Two braces hold a forklift's mast to the body's front wall, which is 10 mm structural steel. Each brace is bolted from the front with four M16 bolts, through holes of 17.5 in the wall, 52 apart across and 98 apart in height. Design the part behind the wall that the bolts screw into; nobody can reach there with a spanner once the body is closed.

The bolts reach 21 beyond the wall's rear face. A brace pulls forward with about 10.5 kN, inboard of the bolts, so an inner bolt may see 10 kN. Measured from the middle of the pattern, the side frame stands 73 outboard and a hand slot begins 107 above. Quantity: 80 a year.

A 10 mm wall is thin for an M16 thread, and loose nuts can't be held from behind. I therefore use a thick pad with the four threads in it, welded to the wall's rear face. The braces pull forward, so the pad is drawn against the wall and spreads the load, and its welds mainly keep it in place.

It is 20 thick, which uses nearly all of the 21 that the bolts reach. At 10 kN an M16 bolt sees 10,000 / 157 = 64 MPa. The pad measures 116 × 162, which leaves 32, two bolt diameters, from each hole's centre to the edge. It also stays clear of the side frame and the hand slot.

The outline is laser cut from S355 with corners of 10, and the holes are drilled and tapped. The threads are masked when the chassis is painted.

CAD program (OpenSCAD, mm):

```openscad
// Brace pad.

$fn = 96;

BRACE_T = 20;
BRACE_BOLT_PITCH = [52, 98];

eps = 0.01;

function row(count, pitch, middle = 0) =
    [for (k = [0 : count - 1]) middle + pitch * (k - (count - 1) / 2)];

function corners(pitch, middle = [0, 0]) =
    [for (v = row(2, pitch[1], middle[1])) for (u = row(2, pitch[0], middle[0])) [u, v]];

// Round holes through the pad. A tapped one is drawn at its thread's diameter.
module holes(points, d) {
    for (p = points)
        translate([p[0], p[1], -eps])
            cylinder(d = d, h = BRACE_T + 2 * eps);
}

module rectangle_rounded(size, r) {
    offset(r = r)
        square([size[0] - 2 * r, size[1] - 2 * r], center = true);
}

difference() {
    linear_extrude(height = BRACE_T)
        rectangle_rounded([BRACE_BOLT_PITCH[0] + 64, BRACE_BOLT_PITCH[1] + 64], 10);
    holes(corners(BRACE_BOLT_PITCH), 16);
}
```
